Please design the front cover of a switchboard meter, 2,000 a year, for dusty indoor rooms. Datum: the centre of the seating plane, formed by four 10 mm bosses at ±73, ±102.5 mm. The bosses stand 2.8 mm off a 166 x 228 mm flange, which the cover must hide. The flange's opening is 140 x 175 mm, centred. Nuts 7.5 mm across and 2.5 mm high sit at ±78.5, ±56 mm. A 4 mm foam gasket fills the space between flange and cover, and must seal inside all these fixings. It must also pass outside four screw heads on the flange, 5.5 mm across and 2.4 mm high: two at ±56 mm, 96.5 mm above centre, and two at ±31.75 mm, 93.5 mm below.

The cover carries a 132 x 160 x 3 mm glass pane, centred 12.5 mm up, to show a face 114 mm wide. A handle behind the pane reaches 6.7 mm ahead of the datum plane. A plug 79.8 mm below centre ends 7.2 mm ahead of it, and the cover must keep it from creeping out. The four M4 x 18 screws are threaded only over their last 4.5 mm, waisted to 3 mm above, and must stay in the cover when undone.

The depth adds up from the handle: 6.7 mm, 1.2 mm clearance, 3 mm glass, 0.1 mm and a 3 mm front wall make 14 mm. The outline is 168 x 229 mm, just over the flange.

I choose compression-moulded melamine. It is rigid, and one mould gives the rim, seal rib and screw posts together. The outside tapers 6 degrees and the inside 4 degrees for release.

The seal has only the strip between the opening's edge at 70 mm and the nuts at 74.75 mm. A 3 mm rib from 71 to 74 mm fits there and presses the gasket from 4 to 2.8 mm, a 30% squeeze.

The window is 124 x 152 mm, which leaves the pane a bonding margin of nearly 4 mm all round. A 30 mm rib below it stops 0.7 mm short of the plug. The screw holes are tapped M4 through the front wall: the screw's thread passes through, and its waist then hangs loose but captive.

The part in CadQuery (millimetres):

```python
"""Cover."""

from math import radians, tan
import cadquery as cq

DEPTH = 157
MID_Z = 114.5
DRAFT = 1
FLANGE_T = 2.5
CORNERS = [(x, z) for x in (-73, 73) for z in (-102.5, 102.5)]
COVER_BOSS_H = 2.8
COVER_W, COVER_H, COVER_D, COVER_R, COVER_RIM, COVER_WALL = 168, 229, 14, 13, 2.8, 3
WINDOW = (124, 152)
WINDOW_UP = 12.5
SEAL, SEAL_RIB = (142, 201, 17), 3  # inside every hole for panel and cover screws
COVER_Y = DEPTH + FLANGE_T + COVER_BOSS_H
ROW_Z = (14, 30)
LINK_Z = sum(ROW_Z) / 2
LINK_T = 1.8
BRUSH_T = 0.8
CROWN_H = 7.5
SEAT_Z = LINK_Z + LINK_T / 2
CROWN_Z = SEAT_Z + BRUSH_T + CROWN_H
PLUG_Y = 49.5
PLUG_L = 120
PLUG_T = 6
STRIP_T = 0.5
PLUG_Z = CROWN_Z + STRIP_T + PLUG_T / 2


def rounded(w, h, r):
    """A rectangle with rounded corners."""
    return cq.Sketch().rect(w, h).vertices().fillet(r)


tapped = True
inside = COVER_D - COVER_WALL

cover = (
    cq.Workplane("XY")
    .placeSketch(rounded(COVER_W, COVER_H, COVER_R))
    .extrude(COVER_D, taper=6)
    .faces(">Z")
    .edges()
    .fillet(3)
)
cavity = (
    cq.Workplane("XY")
    .placeSketch(rounded(COVER_W - 2 * COVER_RIM, COVER_H - 2 * COVER_RIM, COVER_R - COVER_RIM))
    .extrude(inside, taper=4)
)
cover = cover.cut(cavity)

# the seal rib and the screw bosses thicken towards the cover's face
seal_w, seal_h, seal_r = SEAL
rib = (
    cq.Workplane("XY")
    .placeSketch(rounded(seal_w + 2 * SEAL_RIB, seal_h + 2 * SEAL_RIB, seal_r + SEAL_RIB))
    .extrude(inside, taper=-DRAFT)
    .cut(cq.Workplane("XY").placeSketch(rounded(*SEAL)).extrude(inside, taper=DRAFT))
)
bosses = cq.Workplane("XY").pushPoints(CORNERS).circle(4.5).extrude(inside, taper=-DRAFT)
cover = cover.union(rib).union(bosses)

# the window is widest on the inside
flare = COVER_WALL * tan(radians(3))
window = (
    cq.Workplane("XY", origin=(0, WINDOW_UP, inside))
    .placeSketch(rounded(WINDOW[0] + 2 * flare, WINDOW[1] + 2 * flare, 6 + flare))
    .extrude(COVER_WALL, taper=3)
)
cover = cover.cut(window)

stop = (  # traps the plug
    cq.Workplane("XY", origin=(0, PLUG_Z - MID_Z, PLUG_Y + PLUG_L + 0.7 - COVER_Y))
    .slot2D(30, 3)
    .extrude(COVER_WALL + 1, taper=-DRAFT)
)
cover = cover.union(stop)

cover = cover.cut(cq.Workplane("XY").pushPoints(CORNERS).circle(5 / 2).extrude(inside, taper=0.6))
if tapped:  # M4: keeps the waisted screws captive
    cover = cover.cut(cq.Workplane("XY").pushPoints(CORNERS).circle(2).extrude(COVER_D + 1))

result = cover
```
